- Keeps the heat of a flask heater from going outward, and lets the bowl give to flasks of 220 to 226 mm.
- Datum: the flask's centre. Angles run anticlockwise from the front; levels are measured from the bottom of the bowl.
- In front: heating cords, their backs on a sphere of radius 116.6 mm, at up to 450 °C, or near 600 °C without a flask.
- Behind: a metal cover that touches a sphere of radius 134 mm at the bottom, at 45° and from there to the top, and stands up to 7 mm outside it between the bottom and 45°. Aim for a loss under 200 W, with the cover near 140 °C.
- Its top edge carries a cloth hem 4 mm above the datum.
- Four sleeved leads pass through at -85°, level 58°; a 3 mm sensor bulb at 165°, level 52.5°.
- It carries a 60 N flask. 1,500 a year.

Needled mineral wool stands 650 °C and stays springy, which a hard shell would not. I shape a 20 mm blanket over a dome and trim it. Laid flat, its edge would be about 1.6 times as long as the bowl's rim and would pleat, so I first cut darts from the edge inward, and butt their sides on the dome.

Packed, it is 17 mm thick and nearly fills the space between cords and cover. At 0.08 W/(m·K), with 0.098 m² of mean area and 310 K across it, the loss is 0.08 × 0.098 × 310 / 0.017 = 143 W. The packing also keeps it pressed against most of the cords, and the largest flask pushes it back by only about 1 mm.

One thickness everywhere means one blanket with no pieces to fit. It leaves a space where the cover departs most from a sphere. From about 11° to 34° the cover is more than 20 mm from the cords, and up to 24 mm, so there the wool is not packed and only bridges a space up to 4 mm deep. This does not raise the loss, and the flask rests on the packed wool to either side. Above the flask's centre the wall runs straight up for 4 mm, to bear the hem.

Two holes are punched square to the bowl: 20 mm for the leads, so that their welded ends pass, and 8 mm for the bulb.

The model, in CadQuery:

```python
"""Insulation. Soft wool behind the cords: the bowl gives to a flask of 220 to 226.
The origin lies on the bowl's axis, 186 below the flask's centre; the front faces -y."""

from math import cos, radians, sin
import cadquery as cq

BOWL_R = 112
BOWL_Z = 186
MESH_T = 0.6
CLOTH_T, RIB_H, BED_BLEND, WOOL_T = 1, 1, 4, 17  # the wool is a 20 mm blanket as packed
CORD_D = 3
TURN_STEP, ZONE_SPLIT, ZONE_GAP = 2.5, 58, 3  # degrees from the bottom
BULB_TURNS, BULB_GAP = 2, 3  # the sensor bulb fills a gap of 3 degrees between cords, two turns below ZONE_SPLIT
COVER_R = 134
COVER_T = 0.8
LEAD_ANGLE = -85
PROBE_ANGLE = 165
LEAD_BORE = 20
PROBE_BORE = 8


def facing(angle, r, z, lean):
    """A place on a wall that leans in by lean: x across, y up the wall, z out of it."""
    return (cq.Location((0, 0, 0), (0, 0, 1), angle)
            * cq.Location((0, -r, z))
            * cq.Location((0, 0, 0), (1, 0, 0), 90 - lean))


def on_bowl(r, angle):
    """Radius and height on a sphere about the flask's centre, angle from the bottom."""
    return r * sin(radians(angle)), BOWL_Z - r * cos(radians(angle))


BED_R = BOWL_R + MESH_T + RIB_H + CLOTH_T
BED_TOP, CORD_R = BOWL_Z + BED_BLEND, BED_R - RIB_H + CORD_D / 2
SEAT_R = CORD_R + CORD_D / 2
BULB_LEVEL = ZONE_SPLIT - (ZONE_GAP + BULB_GAP) / 2 - (BULB_TURNS - 1) * TURN_STEP
LEAD_EXIT, PROBE_EXIT = [facing(a, *on_bowl(COVER_R + COVER_T, level), level - 90)
                         for a, level in ((LEAD_ANGLE, ZONE_SPLIT), (PROBE_ANGLE, BULB_LEVEL))]
WOOL_HOLES = [(LEAD_BORE, LEAD_EXIT), (PROBE_BORE, PROBE_EXIT)]


def dome(r, top):
    """A ball about the flask's centre that runs on straight above its equator."""
    return (
        cq.Workplane("XZ")
        .moveTo(0, BOWL_Z - r)
        .threePointArc(on_bowl(r, 45), (r, BOWL_Z))
        .lineTo(r, top)
        .lineTo(0, top)
        .close()
        .revolve(360, (0, 0, 0), (0, 1, 0))
    )


insulation = dome(SEAT_R + WOOL_T, BED_TOP).cut(dome(SEAT_R, BED_TOP))
for d, place in WOOL_HOLES:
    insulation = insulation.cut(cq.Workplane(cq.Plane(place)).circle(d / 2).extrude(-2 * WOOL_T))

result = insulation
```
